- Vents a snare drum's shell as the heads are struck, and is the only thing that holds the maker's badge on.
- Passes through three layers, from outside: badge 0.5 mm with an 8 mm hole, plastic wrap 0.5 mm with a 9 mm hole, plywood 4 mm with an 8 mm hole.
- The wall is curved: radius 176.5 mm over the badge, 171.5 mm inside.
- Free way for air: at least 5.5 mm across.
- Both faces can be reached when it is fitted. It is never taken out again.
- It sees sweat, damp and fingers, and must not buzz.
- 3,000 a year.

The part must clamp three layers for good and leave a hole through the middle, so it is a tube with a flange outside and a tail rolled over inside. Brass C260 does not rust, and is soft enough to roll once it is annealed. The tail's rim grows from 7.15 mm, midway through the tube's wall, to 11 mm, a stretch of 54%. Half-hard bar splits at about 30%, annealed brass at about 65%. So the eyelets are annealed after turning, and a few are rolled in a scrap of shell first, as the margin is small. At 3,000 a year, turning from bar avoids a set of drawing tools.

The tube is 7.8 mm outside, an easy fit in the 8 mm holes, with a 6.5 mm bore. That leaves a 0.65 mm wall, thin enough to curl. The 11 mm flange covers the hole's edge by 1.5 mm all round. It is 1 mm thick, with its rim chamfered 0.5 mm for the fingers.

The grip is 5.09 mm: 5 mm of layers, plus 0.09 mm because a flat 11 mm ring bridges the hollow inner wall. The tail starts straight and 2.1 mm long, which holds the metal for an 11 mm ring 0.5 mm thick.

The part in CadQuery (millimetres):

```python
"""Eyelet. The tail is rolled over inside the shell; before that it is straight."""

from math import sqrt
import cadquery as cq

SHELL_R = 175.5
PLY = 4
BORE_R = SHELL_R - PLY
WRAP_T = 0.5
WRAP_R = SHELL_R + WRAP_T
BADGE_T = 0.5
EYELET_D, EYELET_BORE, EYELET_FLANGE, EYELET_LIP = 7.8, 6.5, 11, 1
EYELET_GRIP = WRAP_R + BADGE_T - sqrt(BORE_R**2 - (EYELET_FLANGE / 2) ** 2)
rolled = True

eyelet = cq.Workplane("XY").circle(EYELET_FLANGE / 2).extrude(EYELET_LIP).faces(">Z").edges().chamfer(0.5)
tail = EYELET_LIP / 2 * (1 if rolled else (EYELET_FLANGE**2 - EYELET_BORE**2) / (EYELET_D**2 - EYELET_BORE**2))
eyelet = eyelet.union(cq.Workplane("XY").circle(EYELET_D / 2).extrude(-(EYELET_GRIP + tail)))
if rolled:
    eyelet = eyelet.union(
        cq.Workplane("XY", origin=(0, 0, -EYELET_GRIP)).circle(EYELET_FLANGE / 2).extrude(-tail)
    )
eyelet = eyelet.faces(">Z").workplane().hole(EYELET_BORE)

result = eyelet
```
